A 44 kg garden grill rolls on two of these, over paving with 10 mm steps. Distances count outwards from the cart's side wall.

- It turns on a fixed 10 mm steel axle whose centre is 84 mm above the ground.
- The hub has the room from 0 to 33.3 mm, where a 20 mm washer holds it.
- A 164 mm cap covers the outside, seated at 45 mm. Its three barbed 4 mm pegs, on a radius of 48 mm and 120 degrees apart, need 6 mm holes and catch behind a face at 23 mm.
- Three 3 mm studs on the cap, on a radius of 79 mm and 4 mm long, centre it inside the tyre.
- Load: 190 N standing, plus knocks.
- Rain, sun and frost; 40,000 a year.

At 40,000 a year, one moulding in PP replaces a rim, tyre and hub, and it does not rust.

The axle height fixes the radius at 84 mm. The width is 34 mm, with three grooves 1.5 mm deep in the tread; these are undercuts, so two slides form them.

Solid spokes would sink as they cool. A 3 mm web therefore carries the rim, with six hollow spokes 9 mm deep and walls of about 3 mm. The rim is a channel open to the outside, and its inner face clears the cap's studs by about 0.3 mm.

The hub needs ribs to stand knocks. The spokes' hollows meet round it and cut the web away there, so without ribs only their 3 mm floor would hold it. A sideways knock of 95 N at the ground, half the standing load, bends this joint with 95 x 84 = 8,000 N mm. Even with the spokes' walls clamping it firmly, the floor alone would see about 40 MPa, and PP yields at about 30 MPa.

Six ribs 2 mm thick, one between each two spokes, therefore join the hub to the spokes' walls. They stand on that floor and rise to 32 mm at the hub, 4 mm above the web's outer face and 1.3 mm short of the washer. The rib in line with the knock takes at most a third of the moment, 8,000 / 3 = 2,670 N mm. Together with its 9 mm share of the floor it has a section modulus of about 110 mm3, so it sees about 24 MPa. Ribs that stop level with the web, at 28 mm, would still see about 40 MPa.

The hub runs from 1 to 33 mm, longer than the web needs, to keep the wheel from wobbling. Its bore is narrowest at the web, 10.3 mm, and widens to both ends for draft. Three short bosses between the spokes hold the 6 mm holes for the cap's pegs.

The part in FreeCAD (millimetres):

```python
"""Wheel. z = 0 is the rim's face towards the cart, 11 mm out from the cart's side wall; z points outwards."""

import FreeCAD as App
import Part
from FreeCAD import Vector

HALF_D = 234
WHEEL_R = 84
WHEEL_W = 34
WHEEL_Y = 245
AXLE_D = 10
WEB_Z = 14
HUB_END = 22
PEG_R = 48
PEG_D = 4
PEG_SEAT = 12

ORIGIN = Vector(0, 0, 0)
Z_AXIS = Vector(0, 0, 1)


def polygon_face(points):
    """A flat face from its corners."""
    return Part.Face(Part.makePolygon(points + points[:1]))


def turned(*outline):
    """A body of revolution from its (radius, height) outline."""
    return polygon_face([Vector(x, 0, z) for x, z in outline]).revolve(ORIGIN, Z_AXIS, 360)


def spokes(z, half, length):
    """Three bars across the wheel, 9 deep below z."""
    outline = [(-half, z), (2.5 - half, z - 9), (half - 2.5, z - 9), (half, z)]
    bar = polygon_face([Vector(-length, y, h) for y, h in outline]).extrude(Vector(2 * length, 0, 0))
    return [bar.rotated(ORIGIN, Z_AXIS, angle) for angle in (0, 60, 120)]


r, w = WHEEL_R, WHEEL_W
tread = [p for z in (9, 17, 25) for p in [(r, z - 1.4), (r - 1.5, z - 0.7), (r - 1.5, z + 0.7), (r, z + 1.4)]]
wheel = turned((0, WEB_Z), (r - 14, WEB_Z), (r - 13, 0), (r - 3, 0), (r, 3), *tread, (r, w - 2), (r - 1.5, w),
               (r - 3.2, w), (r - 4, 3), (r - 10, 3), (r - 11, WEB_Z + 3), (0, WEB_Z + 3))
wheel = wheel.makeFillet(
    1, [e for e in wheel.Edges if not e.Degenerated and isinstance(e.Curve, Part.Circle) and e.Curve.Radius < r - 3.5]
)

# six hollow spokes
for bar in spokes(WEB_Z, 10, r - 12.5):
    wheel = wheel.fuse(bar)
for bar in spokes(WEB_Z + 3, 7.6, r - 8):
    wheel = wheel.cut(bar)

wheel = wheel.fuse(
    turned((0, HALF_D + 1 - WHEEL_Y), (8, HALF_D + 1 - WHEEL_Y), (8.5, WEB_Z - 8), (8, HUB_END), (0, HUB_END))
)

# six ribs join the hub to the spokes' walls; they thin towards their tops for draft
rib = polygon_face([
    Vector(x, -2, z)
    for x, z in [(-14, WEB_Z - 7), (14, WEB_Z - 7), (20, WEB_Z + 2), (12, WEB_Z + 7), (-12, WEB_Z + 7), (-20, WEB_Z + 2)]
]).extrude(Vector(0, 4, 0))
rib = rib.common(
    polygon_face([
        Vector(-25, y, z)
        for y, z in [(-1.1, WEB_Z - 8), (1.1, WEB_Z - 8), (0.9, WEB_Z + 8), (-0.9, WEB_Z + 8)]
    ]).extrude(Vector(50, 0, 0))
)
for angle in (30, 90, 150):
    wheel = wheel.fuse(rib.rotated(ORIGIN, Z_AXIS, angle))

peg_seat = Part.makeCone(4.8, 5.2, WEB_Z - PEG_SEAT, Vector(PEG_R, 0, PEG_SEAT))
peg_hole = Part.makeCylinder((PEG_D + 2) / 2, HUB_END, Vector(PEG_R, 0, 0))
for angle in (90, 210, 330):
    wheel = wheel.fuse(peg_seat.rotated(ORIGIN, Z_AXIS, angle))
    wheel = wheel.cut(peg_hole.rotated(ORIGIN, Z_AXIS, angle))

bore = AXLE_D / 2 + 0.15
wheel = wheel.cut(
    turned((0, -12), (bore + 0.25, -12), (bore, WEB_Z + 1), (bore + 0.1, HUB_END), (0, HUB_END))
)

result = wheel.removeSplitter()
Part.show(result)
```
